The base carries the boards of a plug-in server power supply and closes its bottom and far side; on the near side, hands must reach the main board's front end during assembly. Measured from the front edge (x), centre line (y, far side positive) and underside (z), the main board's underside lies at z 6 on fixings at x 34 and 242, y ±34.5, and at (141, −34.5) and (154, 34.5); the board is 1.6 thick and leaves through the rear at x 250. Neighbours' flanges with M3 threads lie against y ±41.5: the front frame's on the far side at x 6, z 19.5 and 62; the rear panel's at x 242.5, z 19.5 and 60 (far) and x 238, z 9.5 (near). A side panel covers the near side from z 14.3 up, with its screw at x 223, z 19.5, and the cover's skirt the far side from z 69.5 up, with its screw at x 216, z 74.3. Each also has a lanced hook that drops behind the base's sheet from above, its outer face at y ±40.2: the panel's at x 104.5, 7 wide, reaches down to z 17.9, and the cover's at x 130, 4 wide, to z 72.7. Outside width is 85, with nothing proud; 60,000 are needed a year.

The volume pays for a progressive die, so this is one stamping in 1 mm galvanised steel: a floor with two unequal walls. The near wall's skin stops at z 14, which leaves that side open for hands. The far wall goes up to 69.2, so that side needs no separate panel.

At each seam the sheet steps in by its own thickness and carries on as a lap. The side panel and cover then lie flush over it. Slits 1.2 mm wide free the ends of the laps from the flat wall.

Most of each lap is kept low, at z 20 and 74.5, so that the neighbours' hooks can drop about 2 mm behind it, but an ear rises 5.5 mm above the screw's centre at x 223 and x 216. Each ear has an extruded collar 2.1 mm deep, which gives four turns of M3. The screws into the frame and rear panel sit in 5.6 mm countersinks, so nothing stands proud.

Six 4.2 mm holes take clinched standoffs. At the rear a lip turns up to z 4.5 and narrows the slot under the board to 1.5 mm.

The model, in OpenSCAD:

```openscad
/* Base. */

$fn = 96;

LENGTH = 250;
WIDTH = 85;
HEIGHT = 86;
T = 1;  // sheet
BEND_R = 1;  // inside radius of its bends
CORNER = T + BEND_R;
SIDE = WIDTH / 2;  // outside of the skins
INNER = SIDE - T;  // outside of the flanges and laps behind them
LOW_SEAM = 14;
HIGH_SEAM = 69.5;
GAP = 0.3;
JOGGLE_ANGLE = 30;  // a lap steps in by one sheet
JOGGLE_HIGH = 2.6;
RELIEF = 1.2;  // slits at the ends of laps
LOW_LAP = 20;  // tops of the laps
HIGH_LAP = 74.5;
EAR = 5.5;  // metal round a tapped collar
NEAR_LAP_X = [14, 229];
FAR_LAP_X = [21, 232];
COVER_END = 248;
REAR_LIP = 4.5;
SINK_D = 5.6;  // countersinks for M3
SINK_HOLE = 4.2;
COLLAR_HIGH = 1.1;  // all that the sheet gives: four turns of M3
FRONT_X = 6;
SKIRT_Z = 74.3;
WAIST_Z = 19.5;
SKIRT_REAR = [216, SKIRT_Z];
WALL_FRONT = [[FRONT_X, 62], [FRONT_X, WAIST_Z]];
PANEL_REAR = [223, WAIST_Z];
BASE_REAR = [238, 9.5];
FAR_REAR = [[242.5, WAIST_Z], [242.5, 60]];
POST_Y = 34.5;
POSTS = [for (pair = [[34, 34], [141, 154], [242, 242]], i = [0, 1]) [pair[i], (2 * i - 1) * POST_Y]];
EPS = 0.01;

function reverse(list) = [for (i = [len(list) - 1 : -1 : 0]) list[i]];
function heading(a, b) = atan2(b.y - a.y, b.x - a.x);
function left(angle) = [-sin(angle), cos(angle)];

// One face of a bent sheet, shifted to the left of its middle line; r is the bend radius of that line
function face(line, shift, r) =
    let (last = len(line) - 1)
    [
        line[0] + shift * left(heading(line[0], line[1])),
        for (i = [1 : last - 1])
            let (
                start = heading(line[i - 1], line[i]),
                turn = heading(line[i], line[i + 1]) - start,
                way = sign(turn),
                centre = line[i] + way * r / cos(turn / 2) * left(start + turn / 2),
                count = ceil(abs(turn) / 360 * $fn)
            )
            for (k = [0 : count])
                centre + (shift - way * r) * left(start + turn * k / count),
        line[last] + shift * left(heading(line[last - 1], line[last]))
    ];

// Places on the near (-1) or far (1) side, with z pointing out of the case
module on_side(side, spot, y = SIDE) {
    mirror([0, side < 0 ? 1 : 0, 0])
        translate([spot.x, y, spot.y])
            rotate([-90, 0, 0])
                children();
}

// Sheet bent along its middle line, running from start to end of the axis
module folded(axis, start, end, line, t = T, r = BEND_R) {
    translate(axis == "x" ? [start, 0, 0] : [0, end, 0])
        rotate(axis == "x" ? [90, 0, 90] : [90, 0, 0])
            linear_extrude(end - start)
                // up one face of the sheet and back down the other
                polygon(concat(
                    face(line, t / 2, r + t / 2),
                    reverse(face(line, -t / 2, r + t / 2))
                ));
}

// Middle line of a skin that steps in behind its neighbour at the seam
function lap(side, seam, top) =
    let (
        run = T / tan(JOGGLE_ANGLE),
        start = seam - (JOGGLE_HIGH + run) / 2
    )
    [
        [side * (SIDE - T / 2), start],
        [side * (INNER - T / 2), start + run],
        [side * (INNER - T / 2), top]
    ];

// Room cut through a side's skin and lap
module slit(side, x, z) {
    mirror([0, side < 0 ? 1 : 0, 0])
        translate([x[0], INNER - T - 0.1, z[0]])
            cube([x[1] - x[0], 2 * T + 1.1, z[1] - z[0]]);
}

// Trims a lap down to its ear and frees its ends
module lap_cuts(side, span, seam, top, ear) {
    slit(side, [span[0] - EPS, ear.x - EAR], [top, HEIGHT]);
    for (x = [[span[0] - RELIEF, span[0]], [span[1], span[1] + RELIEF]])
        slit(side, x, [seam - JOGGLE_HIGH - T / 2, seam + EPS]);
}

module countersink() {
    translate([0, 0, -T - EPS])
        cylinder(d = SINK_HOLE, h = T + 2 * EPS);
    sink = (SINK_D - SINK_HOLE) / 2;
    translate([0, 0, -sink])
        cylinder(r1 = SINK_HOLE / 2, r2 = SINK_D / 2 + EPS, h = sink + EPS);
}

SKIN = SIDE - T / 2;  // middle of a side's skin

near = [[-SKIN, LOW_SEAM]];
far = [[SKIN, HIGH_SEAM - GAP]];
near_lap = reverse(lap(-1, LOW_SEAM, PANEL_REAR.y + EAR));
far_lap = lap(1, HIGH_SEAM - GAP, SKIRT_Z + EAR);
floor_line = [[-SKIN, T / 2], [SKIN, T / 2]];
steps = [0, NEAR_LAP_X[0], FAR_LAP_X[0], NEAR_LAP_X[1], FAR_LAP_X[1], COVER_END];
walls = [[near, far], [near_lap, far], [near_lap, far_lap], [near, far_lap], [near, far]];

rear_lip = [[COVER_END - 5, T / 2], [LENGTH - T / 2, T / 2], [LENGTH - T / 2, REAR_LIP]];

collars = [[-1, PANEL_REAR], [1, SKIRT_REAR]];

difference() {
    union() {
        folded("y", CORNER + RELIEF - SIDE, SIDE - CORNER - RELIEF, rear_lip);  // narrows the slot under the board
        for (i = [0 : len(walls) - 1])
            folded("x", steps[i], steps[i + 1], concat(walls[i][0], floor_line, walls[i][1]));

        // Extruded collars, rooted in the middle of the sheet
        for (c = collars)
            on_side(c[0], c[1], INNER - T - COLLAR_HIGH)
                cylinder(d = 3 + T, h = COLLAR_HIGH + T / 2);
    }

    lap_cuts(-1, NEAR_LAP_X, LOW_SEAM, LOW_LAP, PANEL_REAR);
    lap_cuts(1, FAR_LAP_X, HIGH_SEAM - GAP, HIGH_LAP, SKIRT_REAR);

    // for clinched M3 standoffs
    for (post = POSTS)
        translate([post.x, post.y, -EPS])
            cylinder(d = 4.2, h = T + 2 * EPS);

    // Countersinks
    on_side(-1, BASE_REAR)
        countersink();
    for (spot = concat(WALL_FRONT, FAR_REAR))
        on_side(1, spot)
            countersink();

    // Collars tapped M3
    for (c = collars)
        on_side(c[0], c[1], INNER - T - COLLAR_HIGH - EPS)
            cylinder(d = 3, h = T + COLLAR_HIGH + 2 * EPS);
}
```
